Needed: 3,000 a year of the pressure tube for an air cylinder, clamped between two end caps.
- The caps' seats are 147 mm apart. Their 49.9 mm spigots enter 7 and 8.5 mm and carry O-rings between 2.3 and 5.5 mm from each seat.
- A piston for a 50 mm bore slides inside at up to 1 m/s. Its rubber seal stands 51.4 mm across in its groove and enters from one end.
- Four tie rods, 8 mm across their threads, run the full length on a 46.5 mm square and together clamp with 35 kN. Nothing else sets the tube's angle to the caps.
- Magnetic switches slide into T-slots (5.2 mm mouth, 6.6 mm inside), two on each of three sides, and sense a magnet in the piston.
- Pressure 10 bar. The outside must fit a 72 mm square channel.

Slots, bore and rod passages all run straight through, so one extruded section gives them all. It is 6063-T6, 64 mm square. After sawing, only the ends and the bore are machined, and anodising gives the piston seal a hard surface.

The corner passages save metal: 2.6 mm is left round the bore and 2.2 mm outside. Each passage ends in a cradle of 4.3 mm radius, centred on the tie rod. With 0.3 mm of play round an 8 mm thread, the rods set the barrel's angle without a dowel.

The thinnest wall under pressure is 1.7 mm, at the corner of a slot's floor. At 10 bar it sees 1 x 25 / 1.7 = 15 MPa, and aluminium lets the magnet's field through to the switches.

Both mouths taper from 52 to 50 mm over 2 mm. That gathers the 51.4 mm seal and ends before the O-rings begin.

The model, in CadQuery:

```python
"""Barrel."""

import math
import cadquery as cq

BORE = 50
STROKE = 100
BODY_L = 106 + STROKE  # ISO 15552 l8
CAP_L = 29.5
BOLT_SQUARE = 46.5  # ISO 15552 TG
BOLT = BOLT_SQUARE / 2
BOLTS = [(y * BOLT, z * BOLT) for y, z in ((1, 1), (-1, 1), (-1, -1), (1, -1))]
EDGE = 0.3  # broken edge
BARREL_L = BODY_L - 2 * CAP_L
BARREL_SQUARE = 64
BORE_LEAD_L, BORE_LEAD = 2, 1  # a mouth of 52 gathers the piston seal, which is 51.4 in its groove
SLOT_SIDES = (0, -90, 180)
SLOT_PITCH, SLOT_MOUTH = 16, 5.2  # T-slots for magnetic switches
SLOT_W, SLOT_LIP, SLOT_FLOOR, SLOT_R = 6.6, 1.8, 26.2, 0.5  # inside the slots
SKIN, BORE_WALL = 2.2, 2.6  # walls round the corner passages
PASSAGE_FROM, PASSAGE_FROM_PLAIN, PASSAGE_R = 13.5, 9, 1.2  # where a passage starts beside a slot and on the plain side
CRADLE_R, CRADLE_FLAT, CRADLE_RAMP = 4.3, 1, 3  # the passage's corner fits the tie rod and clocks the barrel

half = BARREL_SQUARE / 2
inner, cradle = half - SKIN, BOLT + CRADLE_R
ramp = BOLT - CRADLE_FLAT


def offsets(edge):
    """The smaller and the larger distance of a lengthwise edge from the axis, in Y and Z."""
    center = edge.Center()
    return sorted((abs(center.y), abs(center.z)))


def passage(y, z):
    """The hollow round one tie rod, as a solid to cut away."""
    sy, sz = math.copysign(1, y), math.copysign(1, z)
    start = PASSAGE_FROM if sy > 0 else PASSAGE_FROM_PLAIN
    corners = [(PASSAGE_FROM, start), (inner, start), (inner, ramp - CRADLE_RAMP), (cradle, ramp), (cradle, cradle),
               (ramp, cradle), (ramp - CRADLE_RAMP, inner), (PASSAGE_FROM, inner)]
    wall = cq.Workplane("YZ").circle(BORE / 2 + BORE_WALL).extrude(BARREL_L)
    return (
        cq.Workplane("YZ")
        .polyline([(sy * a, sz * b) for a, b in corners])
        .close()
        .extrude(BARREL_L)
        .cut(wall)
        .edges("|X")
        .filter(lambda e: offsets(e)[0] < cradle - 0.1)
        .fillet(PASSAGE_R)
        .edges("|X")
        .filter(lambda e: offsets(e)[0] > cradle - 0.1)
        .fillet(CRADLE_R)
    )


barrel = (
    cq.Workplane("YZ")
    .rect(BARREL_SQUARE, BARREL_SQUARE)
    .extrude(BARREL_L)
    .edges("|X")
    .fillet(half - BOLT)
)

# T-slots
slot_h = half - SLOT_LIP - SLOT_FLOOR
mouths = (
    cq.Workplane("YZ")
    .center(0, SLOT_FLOOR + half / 2)
    .rarray(SLOT_PITCH, 1, 2, 1)
    .rect(SLOT_MOUTH, half)
    .extrude(BARREL_L)
)
slots = (
    cq.Workplane("YZ")
    .center(0, SLOT_FLOOR + slot_h / 2)
    .rarray(SLOT_PITCH, 1, 2, 1)
    .rect(SLOT_W, slot_h)
    .extrude(BARREL_L)
    .union(mouths)
)
for turn in SLOT_SIDES:
    barrel = barrel.cut(slots.rotate((0, 0, 0), (1, 0, 0), turn))
barrel = (
    barrel.edges("|X")
    .filter(lambda e: offsets(e)[0] < PASSAGE_FROM and offsets(e)[1] < SLOT_FLOOR + 0.1)
    .fillet(SLOT_R)
    .edges("|X")
    .filter(lambda e: offsets(e)[0] < PASSAGE_FROM and offsets(e)[1] > half - SLOT_LIP - 0.1)
    .fillet(EDGE)
)

# corner passages
for y, z in BOLTS:
    barrel = barrel.cut(passage(y, z))

# bore with a lead at each end
bore = (
    cq.Workplane("XY")
    .polyline([
        (0, 0),
        (0, BORE / 2 + BORE_LEAD),
        (BORE_LEAD_L, BORE / 2),
        (BARREL_L - BORE_LEAD_L, BORE / 2),
        (BARREL_L, BORE / 2 + BORE_LEAD),
        (BARREL_L, 0),
    ])
    .close()
    .revolve(360, (0, 0, 0), (1, 0, 0))
)

result = barrel.cut(bore)
```
